This member carries the swivel housing of a wheelchair's front caster on the side frame. From the vertical swivel axis, the frame's lower rail (22 mm wide, 30 mm high) has its centreline 58 mm inboard; the housing is a 36 mm round tube, and a second member, 32 mm higher, also ties it to the frame. Allow for a 1 kN blow straight back at the wheel's axle, 164 mm below this member, shared by the two. All joints are welded, a 3 mm hole through the rail at the joint vents this member, and the yearly need is 600.

A blow of 1 kN at 164 mm is 164 N m. I choose 19 mm 6061-T6 tube with a 3 mm wall, which has a section modulus of 526 mm³. Alone it would see 312 MPa, beyond the alloy. If the two members share the blow about equally, it sees some 156 MPa. That split has to be tested. T6 tube yields at about 276 MPa, but welding softens it to some 110 MPa near the joints, and so short an arm is soft over most of its length. Left as welded, it would therefore be overloaded by about 40%, even with the blow shared. So the side frame is welded with 4643, a filler that can be heat-treated, then solution-treated, quenched, straightened and aged back to T6. That returns the tube to about 276 MPa, some 1.8 times the shared stress. The frame is treated in one piece, so I ask this of its designer, and that the housing's bearing seats be bored afterwards. The vent hole, which is in the rail, also lets the arm breathe in the furnace. The model below is of the bare arm alone.

The arm runs back and inboard at 45 degrees. Square to the rail, it would lie right below the higher member and leave the housing poorly held fore and aft. Splayed, the two form a triangle. The 45 degree mitre also stretches the weld on the rail's flank to 27 mm, from 19 mm for a square end.

From the swivel axis to the rail's flank is 66.5 mm along the arm, so only about 48 mm of tube stands free. One end is coped to 36 mm for the housing and the other mitred flat, both sawn and cut from straight stock.

The part in CadQuery (millimetres):

```python
"""Caster arm, of 6061-T6 tube. The side frame is heat-treated back to T6 after it is welded."""

import math
import cadquery as cq

FRAME_Y = 212
CASTER_Y = 270
LIGHT_D = 19
HEAVY = 3  # the wall of the tubes that are loaded as levers
RAIL_W = 22
HEAD_D = 36
CASTER_SPLAY = 45


def sin(degrees):
    return math.sin(math.radians(degrees))


def tan(degrees):
    return math.tan(math.radians(degrees))


CASTER_ARM_L = (CASTER_Y - FRAME_Y - RAIL_W / 2) / sin(CASTER_SPLAY)
CASTER_ARM_FROM = 10


def make_caster_arm():
    tube = (
        cq.Workplane("YZ")
        .workplane(offset=CASTER_ARM_FROM)
        .circle(LIGHT_D / 2)
        .circle(LIGHT_D / 2 - HEAVY)
        .extrude(CASTER_ARM_L + LIGHT_D)
    )
    # the side view, mitred at the caster end
    mitre = LIGHT_D / tan(CASTER_SPLAY)
    side = (
        cq.Workplane("XY")
        .polyline([
            (0, -LIGHT_D),
            (CASTER_ARM_L - mitre, -LIGHT_D),
            (CASTER_ARM_L + mitre, LIGHT_D),
            (0, LIGHT_D),
        ])
        .close()
        .extrude(LIGHT_D, both=True)
    )
    # the cope that fits round the head tube
    cope = cq.Workplane("XY").circle(HEAD_D / 2).extrude(LIGHT_D, both=True)
    return tube.intersect(side).cut(cope)


result = make_caster_arm()
```
